Two nested mast sections slide past each other on rollers. This part carries one roller on the web of one section and holds it in the track of the other.

- The two webs' facing surfaces are 54 mm apart.
- Each web has a 24 mm hole for location; the thinner web is 10 mm thick.
- The roller has a 40 mm bore and is 27 mm wide. Its inner ring is 18 mm wide, flush with the roller's near face.
- A 1.5 mm shim pack goes on each side of the inner ring, and 0.5 mm of play is left to the far web.
- A 40 mm DIN 471 ring, 1.75 mm thick, retains the roller.
- Radial load is up to 15 kN.
- Nothing may stand out beyond the far side of the web.
- 240 a year.

The roller has to sit close to the far web, so the stub needs a boss. Shim, roller and play take 29 mm of the 54 mm, which leaves a boss of 25 mm.

I turn the stub from S355 bar, because it is welded to the mast. The boss is 52 mm in diameter, which gives the shims a shoulder and the weld a long run. The roller's middle is 40 mm from the web, so 15 kN gives 600 N m and 43 MPa in the boss.

A 23.7 mm spigot locates the stub in the web's hole. It is 9 mm long, so it ends inside the 10 mm web and leaves room for a plug weld. The journal is turned to 40.014 mm for a press fit. Its 1.85 mm ring groove starts 21 mm from the boss, after the ring and both shims. The end stays 2.5 mm off the far web.

CAD program (CadQuery, mm):

```python
"""Mast stub."""

import cadquery as cq

MAST_WALL = 16
OUTER_Y = 315
INNER_Y = 240
INNER_WEB = 10
ROLLER_BORE = 40
ROLLER_W = 27
SIDE_PLAY = 0.5
SHIM_T = 1.5
STUB_D, SPIGOT_D, SPIGOT_L = 52, 24, 9  # the spigot is plug-welded from the far side of the web
SPIGOT_PLAY = 0.3
ROLLER_RING = 18
ROLLER_GROOVE_D = 37.5
ROLLER_GROOVE_W = 1.85
ROLLER_ROOM = SHIM_T + ROLLER_W + SIDE_PLAY
STUB_BOSS = OUTER_Y - MAST_WALL - INNER_Y - INNER_WEB / 2 - ROLLER_ROOM


def spun(profile):
    """A turned body from its (radius, z) half section."""
    return cq.Workplane("XZ").polyline(profile).close().revolve(360, (0, 0, 0), (0, 1, 0))


STUB_R = ROLLER_BORE / 2 + 0.007  # m5


def stub_groove(boss):
    near = boss + 2 * SHIM_T + ROLLER_RING
    return near, near + ROLLER_GROOVE_W


def spigot(d, length):
    return [(0, -length), (d / 2 - 1, -length), (d / 2, 1 - length), (d / 2, 0)]


def stub(boss, *locating):
    """A roller's journal on a boss that is welded all round; the spigot locates it."""
    r, end, (near, far) = STUB_R, boss + ROLLER_W - 0.5, stub_groove(boss)
    return [*spigot(*locating), (STUB_D / 2, 0), (STUB_D / 2, boss - 0.5), (STUB_D / 2 - 0.5, boss),
            (r, boss), (r, near), (ROLLER_GROOVE_D / 2, near), (ROLLER_GROOVE_D / 2, far), (r, far), (r, end - 1), (r - 1, end), (0, end)]


MAST_STUB = stub(STUB_BOSS, SPIGOT_D - SPIGOT_PLAY, SPIGOT_L)

result = spun(MAST_STUB)
```
